- Turns a bare servo into the head of a small humanoid, with a front that reads as a face across a table.
- Datum: the servo's vertical output axis and its output face, which looks down; heights count upward, in mm.
- Servo case: 20 wide, 40 high, from 10 ahead of the axis to 30 behind it, its edges rounded to a radius of 1.6. M2.5 threads in its front and rear ends, 5 either side of the middle, at height 36.
- The servo's lead leaves the rear end at height 24 through a 5 mm outlet, which must stay free.
- The chest's deck lies 6 below the output face; the head turns 80° each way over it.
- Load: if someone holds the head, the servo pushes with 1.47 N m.
- Dry rooms, handled by visitors.
- 200 a year.

The servo is already a head-sized block, so the hood only has to cover its crown and front. A strip of 1 mm aluminium 5052, as wide as the case, is laser cut and bent down at both ends.

The front drops 32 mm below the top of the case and ends 8 mm above the output face, well clear of the deck. Its two screws at height 36 serve as eyes, and a 10 × 2 mm slot at height 16 makes the mouth, so the face needs no extra piece. The rear drops only 10 mm, to height 30, because the lead's outlet reaches up to 26.5.

A bent U never closes exactly on a moulded case. I leave 0.25 mm at the front, and the screws spring it shut. If the head is held, the two ends share the torque over 40 mm: 1.47 / 0.040 = 37 N, or 18 N a screw.

The part in OpenSCAD (millimetres):

```openscad
// Head hood. Lies over the head servo and is drawn upside down; its two front screws are the eyes.
//
// The origin is where the output axis meets the output face; x points to the rear and z down, so height 36 is z = -36.

$fn = 96;

T_COVER = 1.0;
M25_CLEAR = 2.9;
BEND_PLAY = 0.25;  // where a bent U goes over something; its screws spring it shut
SERVO_NEAR = 10;
SERVO_FAR = 30;
SERVO_W = 20;
SERVO_H = 40;
LUG_Y = 5;
LUG_IN = 4;
HOOD_REAR = 10;
HOOD_FACE = 32;
MOUTH = [10, 2];  // face
MOUTH_Z = -16;
LUG_Z = LUG_IN - SERVO_H;
CORNER_R = 3;

eps = 0.01;
t = T_COVER;
face = -SERVO_NEAR - BEND_PLAY;
middle = (face + SERVO_FAR) / 2;

// Space inside the bent sheet, with coordinates (x, z).
module inside() {
    offset(r = t) offset(delta = -t)
        translate([face, -SERVO_H]) square([SERVO_FAR - face, SERVO_H]);
}

module sheet() {
    rotate([90, 0, 0])
        linear_extrude(SERVO_W + 2 * eps, center = true)
            difference() {
                offset(r = t) inside();
                inside();
            }
}

module slot(size) {
    hull()
        for (a = [1, -1])
            translate([a * (size[0] - size[1]) / 2, 0]) circle(d = size[1]);
}

// Outline of a leg that reaches down by drop, with coordinates (y, z).
module panel(drop) {
    difference() {
        hull() {
            translate([-SERVO_W / 2, -SERVO_H - t - eps]) square([SERVO_W, t]);
            for (a = [1, -1])
                translate([a * (SERVO_W / 2 - CORNER_R), drop - SERVO_H - CORNER_R])
                    circle(r = CORNER_R);
        }
        for (a = [1, -1])
            translate([a * LUG_Y, LUG_Z]) circle(d = M25_CLEAR);
        translate([0, MOUTH_Z]) slot(MOUTH);
    }
}

module along_x(x0, x1) {
    translate([x0, 0, 0]) rotate([90, 0, 90]) linear_extrude(x1 - x0) children();
}

intersection() {
    sheet();
    union() {
        along_x(middle - 1, SERVO_FAR + t + eps) panel(HOOD_REAR);
        along_x(face - t - eps, middle) panel(HOOD_FACE);
    }
}
```
